- Third compound gear in a small servo's train. It takes drive high up and passes it on lower down.
- Datum: axis of a fixed, hardened 1.5 mm pin; z 0 at the end of the gear below, on which this one runs.
- Fixed boss above: 3.6 mm across, face at z 8.4.
- Driver: 8 teeth, module 0.5, shift 0.6, tip 5.4, z 5 to 8.25, at 9.3 mm centres; reduction 3.63. Below its teeth is a 10.2 mm drum, up to z 5.
- Driven wheel: 28 teeth, module 0.6, tip 17.5, z 0 to 5, at 11.1 mm centres; reduction 3.11. Above it stands a 6.7 mm collar.
- Tooth forces at stall: 36 N in, 95 N out.
- Greased, 0 to 40 °C, little free play.
- 200,000 a year.

The 95 N leaves through a pinion of only 9 teeth, so strength decides the material. PBT-GF30, at about 130 MPa, bears the 95 MPa I estimate at one tooth's root, and it hardly swells in damp air.

The two ratios give a 29-tooth wheel above a 9-tooth pinion. The wheel is 15.1 mm across, which leaves 0.2 mm to the collar beside it. It is 3 mm wide and starts at z 5.25, a quarter millimetre above the drum and the driven wheel. The whole gear is 8.25 mm high, with 0.15 mm of end play.

A groove in the wheel's underside, between hub and rim, leaves a 1.8 mm web, so the wheel cools more evenly and stays round. Both rings of teeth and the 1.55 mm bore lie in the same mould half and run true to each other. The gates sit in dimples on the top face, outside the boss.

The part in FreeCAD (millimetres):

```python
"""Gear 3."""

import math
import FreeCAD as App
import Part
from FreeCAD import Vector


class Ring:
    def __init__(self, teeth, tip_d, root_d):
        self.teeth, self.tip_d, self.root_d = teeth, tip_d, root_d


class Stage:
    def __init__(self, module, centres, shift, backlash, pinion, wheel):
        self.module, self.centres, self.shift, self.backlash = module, centres, shift, backlash
        self.pinion, self.wheel = pinion, wheel


ROOT_R = 0.3  # inside corners of the mouldings
PIN_BOSS_Z = 33.9
STAGE_1 = Stage(0.3, 9.3, 0.25, 0.06, Ring(11, 4, 2.7), Ring(51, 15.7, 14.45))
STAGE_2 = STAGE_1
STAGE_3 = Stage(0.5, STAGE_2.centres, 0.6, 0.03, Ring(8, 5.4, 3.3), Ring(29, 15.1, 13.05))
STAGE_4 = Stage(0.6, 11.1, 0.2, 0.03, Ring(9, 6.8, 4.35), Ring(28, 17.5, 15.2))
PRESSURE_ANGLE = 20
PINION_THINNING = 0.015
GEAR_BORE = 1.55
PIN_LEAD_IN = 0.2
END_PLAY, FACE_GAP = 0.15, 0.25  # along each shaft, and between wheels that overlap
GEAR_1_Z, GEAR_1_FACE, GEAR_2_FACE, OUTPUT_FACE = 22.2, 1, 1.8, 5
GEAR_2_Z = GEAR_1_Z + GEAR_1_FACE + FACE_GAP
GEAR_3_Z = GEAR_2_Z + GEAR_2_FACE + FACE_GAP  # gear 3 runs on the end of gear 1
GEAR_3_H = PIN_BOSS_Z - END_PLAY - GEAR_3_Z
GEAR_3_FACE = GEAR_3_H - OUTPUT_FACE - FACE_GAP
GEAR_3_RIM_D, GEAR_3_HUB_D, GEAR_3_WEB = 10.4, 7.2, 1.8
GATES = 3
DIMPLE_FLOOR_D = 1.2
DIMPLE_DEPTH = 0.2
GEAR_3_GATE_R = 3


def polar(radius, degrees, z=0):
    return Vector(radius * math.cos(math.radians(degrees)), radius * math.sin(math.radians(degrees)), z)


def circles_at(part, z, d):
    """The round edges of diameter d at height z."""
    return [
        e for e in part.Edges
        if isinstance(e.Curve, Part.Circle) and len(e.Vertexes) == 1
        and abs(e.Curve.Center.z - z) < 1e-3 and abs(2 * e.Curve.Radius - d) < 0.2
    ]


def involute(angle):
    return math.tan(angle) - angle


def tooth_outline(module, ring, thickness, first, z):
    """Involute spur teeth of that thickness on the reference circle, with full round roots; the first tooth points to the angle first."""
    alpha, step = math.radians(PRESSURE_ANGLE), 360 / ring.teeth
    base_r, tip_r, root_r = module * ring.teeth / 2 * math.cos(alpha), ring.tip_d / 2, ring.root_d / 2

    def half(radius):
        return math.degrees(thickness / (module * ring.teeth) + involute(alpha) - involute(math.acos(base_r / radius)))

    round_r = 0
    for _ in range(20):  # the round of the root touches both flanks
        centre_r = max(root_r + round_r, base_r)
        round_r = base_r * math.radians(step / 2 - half(centre_r))
    foot_r = math.hypot(base_r, max(math.sqrt(centre_r**2 - base_r**2) - round_r, 0))
    waist_r = foot_r + 0.4 * (tip_r - foot_r)
    edges = []
    for k in range(ring.teeth):
        at = first + k * step
        edges += [
            Part.Arc(*[polar(r, at - half(r), z) for r in (foot_r, waist_r, tip_r)]).toShape(),
            Part.LineSegment(polar(tip_r, at - half(tip_r), z), polar(tip_r, at + half(tip_r), z)).toShape(),
            Part.Arc(*[polar(r, at + half(r), z) for r in (tip_r, waist_r, foot_r)]).toShape(),
            Part.Arc(polar(foot_r, at + half(foot_r), z), polar(root_r, at + step / 2, z), polar(foot_r, at + step - half(foot_r), z)).toShape(),
        ]
    return Part.Face(Part.Wire(edges))


def pinion_thickness(stage):
    return stage.module * (math.pi / 2 + 2 * stage.shift * math.tan(math.radians(PRESSURE_ANGLE))) - PINION_THINNING


def pinion_outline(stage, z):
    return tooth_outline(stage.module, stage.pinion, pinion_thickness(stage), 0, z)


def wheel_outline(stage, z):
    alpha, teeth = math.radians(PRESSURE_ANGLE), stage.pinion.teeth + stage.wheel.teeth
    working = math.acos(stage.module * teeth / 2 * math.cos(alpha) / stage.centres)
    both = stage.module * (math.pi + teeth * (involute(working) - involute(alpha))) - stage.backlash
    return tooth_outline(stage.module, stage.wheel, both - pinion_thickness(stage), 180 + 180 / stage.wheel.teeth, z)


def core_ring(inner_r, outer_r, z, height, angle):
    """Ring that narrows upwards from z, with its upper corners rounded."""
    slope = math.radians(angle)
    lean = height / math.tan(slope)
    setback = ROOT_R * math.tan(slope / 2)
    top = z + height

    def corner(x, side):
        """The round from the flank to the flat; side is -1 at the hub and 1 at the rim."""
        turn = math.pi / 2 - slope / 2
        return [
            Vector(x + side * setback * math.cos(slope), 0, top - setback * math.sin(slope)),
            Vector(x - side * (setback - ROOT_R * math.cos(turn)), 0, top - ROOT_R + ROOT_R * math.sin(turn)),
            Vector(x - side * setback, 0, top),
        ]

    hub, rim = corner(inner_r + lean, -1), corner(outer_r - lean, 1)
    hub_foot, rim_foot = Vector(inner_r, 0, z), Vector(outer_r, 0, z)
    profile = Part.Wire([
        Part.LineSegment(hub_foot, hub[0]).toShape(),
        Part.Arc(*hub).toShape(),
        Part.LineSegment(hub[2], rim[2]).toShape(),
        Part.Arc(rim[2], rim[1], rim[0]).toShape(),
        Part.LineSegment(rim[0], rim_foot).toShape(),
        Part.LineSegment(rim_foot, hub_foot).toShape(),
    ])
    return Part.Face(profile).revolve(Vector(0, 0, 0), Vector(0, 0, 1), 360)


def gate_dimples(z, radius, depth=DIMPLE_DEPTH):
    """The dimples that keep the gates' scars below the plane face."""
    return [
        Part.makeCone(DIMPLE_FLOOR_D / 2 + depth, DIMPLE_FLOOR_D / 2, depth, polar(radius, k * 360 / GATES, z), Vector(0, 0, -1))
        for k in range(GATES)
    ]


wheel_z = GEAR_3_H - GEAR_3_FACE
pinion = pinion_outline(STAGE_4, 0).extrude(Vector(0, 0, wheel_z))
wheel = wheel_outline(STAGE_3, wheel_z).extrude(Vector(0, 0, GEAR_3_FACE))
gear = pinion.fuse(wheel).removeSplitter()
# cored between hub and rim
gear = gear.cut(core_ring(GEAR_3_HUB_D / 2, GEAR_3_RIM_D / 2, wheel_z, GEAR_3_FACE - GEAR_3_WEB, 80))
gear = gear.cut(Part.makeCylinder(GEAR_BORE / 2, GEAR_3_H))
gear = gear.makeChamfer(PIN_LEAD_IN, circles_at(gear, 0, GEAR_BORE))
for dimple in gate_dimples(GEAR_3_H, GEAR_3_GATE_R):
    gear = gear.cut(dimple)

result = gear
Part.show(result)
```
